- Crosspiece that turns with a helicopter's tail rotor and slides along its shaft by 6.5 mm each way. It pulls on two short links, one to each blade grip.
- Datum: the shaft's axis (z) and the middle of the yoke.
- It sits fast on a bronze sleeve, 12.01 mm outside and 8.05 mm inside, and has 9 mm of the sleeve's length.
- The links hinge on M4 shoulder screws along x: one on a face at x = 7, y = -20, the other on a face at x = -7, y = 20.
- Each link carries up to 127 N along z.
- A fixed arm stands 32 mm from the axis; nothing may touch it.
- 5,800 rpm, so it must balance.
- Dusty, outdoors.
- 200 a year.

At 5,800 rpm the yoke should be light and the same on both sides of the shaft. I mill it from 7075 as a plain bar, 14 × 50 × 9 mm, with an 18 mm round boss in the middle. Its tips stay about 6 mm inside the fixed arm.

The 14 mm width sets both hinge faces at once. The M4 holes go right through, so each can take its screw from either side.

The bore is 11.95 mm, a press fit of 0.06 mm on the sleeve, with a small lead-in. The boss leaves 3 mm of wall round it. That is the weakest section: 127 N × 20 mm = 2.5 N m on 6.05 × 9² / 6 = 82 mm³, or 31 MPa. The press fit loads the same wall far more: 0.06 mm on this sleeve gives a pressure of about 81 MPa, and so 81 × (18² + 12²) / (18² − 12²) = 211 MPa of hoop tension at the bore. Together that is about 240 MPa of tension. With the 81 MPa of pressure square to it, it counts as √(240² + 240 × 81 + 81²) = 290 MPa, nearly 60% of the 500 MPa or so at which 7075-T6 yields. But the fit's tension never lets up, and outdoors 7075-T6 can slowly crack where such a tension pulls across the thickness of the stock. So the yoke must be cut from plate, with the plate's thickness along z.

Fillets of 4.5 mm run from boss to bar, a size that an ordinary end mill leaves.

The model, in OpenSCAD:

```openscad
// Pitch yoke.

$fn = 96;

eps = 0.01;

tail_horn = 20;
yoke = [14, 50, 9];
corner_r = 2;
hub_r = 9;
blend_r = 4.5;

// A hole down from the origin, open at both ends.
module drill(d, depth) {
    translate([0, 0, -depth - eps])
        cylinder(h = depth + 2 * eps, d = d);
}

// A bore with a lead-in chamfer.
module seat(d, depth, lead = 0.5) {
    drill(d, depth);
    translate([0, 0, -lead])
        cylinder(h = lead + eps, r1 = d / 2, r2 = d / 2 + lead + eps);
}

module plan() {
    // Round the inner corners where the hub meets the arms.
    offset(r = -blend_r) offset(delta = blend_r) union() {
        offset(r = corner_r)
            square([yoke[0] - 2 * corner_r, yoke[1] - 2 * corner_r], center = true);
        circle(r = hub_r);
    }
}

difference() {
    linear_extrude(height = yoke[2], center = true)
        plan();

    translate([0, 0, yoke[2] / 2])
        seat(11.95, yoke[2], 0.3);

    for (side = [-1, 1])
        translate([yoke[0] / 2, side * tail_horn, 0])
            rotate([0, 90, 0])
                drill(4, yoke[0]);
}
```
